This cover closes the upper part of a bench instrument's long side and leads away the warm air of two sample units. It mounts on the deck's upright side face, where M4 threads lie 120 mm either side of the middle and 43 mm below the deck's top; a separate lower panel covers everything more than 34.2 mm below that top. That panel is hollow, and at each thread its top wall has a notch 32 mm wide that reaches 2.7 mm out from the face. The units overhang the side face by 21 mm and slide out over the cover. Each blows air down through a 120 x 11 mm outlet, centred 115 mm from the middle and between 1.5 and 12.5 mm out from the face. The end covers stand 467 mm apart and meet it 21 mm out. It sees wiping with ethanol, knocks and no steady load. Both sides of 600 instruments a year need one.

Air comes in from above and has to leave sideways, so the rail is a hollow duct, open toward the deck. It is injection-moulded in PC-ABS V0 with 2.5 mm walls, and it is symmetrical, so a half turn fits it to the other side and one mould makes all 1,200.

- The top ends 0.2 mm below the deck's surface, so a unit slides over without rubbing.
- Two notches in the top, 124 mm long and 15 mm deep, take in the units' outlets with room to spare.
- Three slots of 97 x 9 mm in the front let the air out. They give about 24 cm² for the outlets' 26 cm², and they are too narrow for a 12 mm test finger.
- The screws sit in two tabs that hang behind the lower panel, so no head shows.
- Slots, notches and tabs all lie along the mould's opening direction, and no slide is needed. The front bows out by 10 mm.

The part in CadQuery (millimetres):

```python
"""Side rail.

The origin is on the bench, under the middle of the deck. The deck's top is at z = 85
and its side face at y = -214; the rail's front looks toward -y.
"""

import cadquery as cq

HALF_L, HALF_W = 233, 235  # to the outside of the end walls; to the corners
SEAM_Z = 51
DECK_Z = 85
TOP_Z = 160
CHASSIS_W = 214
BAY_X = 115
WALL = 2.5
GAP = 0.2
M4_CLEAR = 4.5


def pair(a, b):
    return [(-a, b), (a, b)]


BOW = 10
RAIL_SLOTS = [(x, 76) for x in (-167.5, 0, 167.5)]
RAIL_SCREWS = pair(120, 42)


def at_y(y):
    """Workplane in x and z; it extrudes toward -y."""
    return cq.Workplane("XZ", origin=(0, y, 0))


def bow_plan(ends, bow):
    """A panel's bow in plan, which stands 'ends' from the middle of the base at its corners."""
    half = HALF_W + 1
    return (
        cq.Workplane("XY", origin=(0, 0, -1))
        .moveTo(-half, -ends)
        .bezier([(0, -ends - 2 * bow), (half, -ends)], includeCurrent=True)
        .lineTo(half, 0)
        .lineTo(-half, 0)
        .close()
        .extrude(2 * TOP_Z)
    )


def side_body(low, high, inset=0):
    """The bowed outside of a side rail or panel; with an inset, the room in it."""
    body = (
        at_y(-CHASSIS_W)
        .center(0, (low + high) / 2)
        .rect(2 * (HALF_L - inset), high - low - 2 * inset)
        .extrude(40, taper=0.6)
        .intersect(bow_plan(HALF_W - inset, BOW))
    )
    if inset:
        # all but the mouth
        body = body.edges("not >Y").fillet(inset / 2)
    return body


# notches for the units' outlets
rail_vents = at_y(-CHASSIS_W).pushPoints(pair(BAY_X, DECK_Z)).rect(124, 10).extrude(15, taper=3)

# tabs behind the side panel
tabs = (
    at_y(-CHASSIS_W)
    .pushPoints([(x, z + 2.5) for x, z in RAIL_SCREWS])
    .rect(30, 17)
    .extrude(WALL)
    .edges("|Y")
    .fillet(1.5)
)
screw_holes = at_y(-CHASSIS_W).pushPoints(RAIL_SCREWS).circle(M4_CLEAR / 2).extrude(WALL)

# the slots narrow inward from the outside of the bow
slots = (
    cq.Workplane("ZX", origin=(0, -HALF_W - BOW, 0))
    .pushPoints([(z, x) for x, z in RAIL_SLOTS])
    .slot2D(97, 9, 90)
    .extrude(16, taper=3)
)

rail = (
    side_body(SEAM_Z, DECK_Z - GAP)
    .cut(side_body(SEAM_Z, DECK_Z - GAP, WALL))
    .union(tabs)
    .cut(screw_holes)
    .cut(slots)
    .cut(rail_vents)
)

result = rail
```
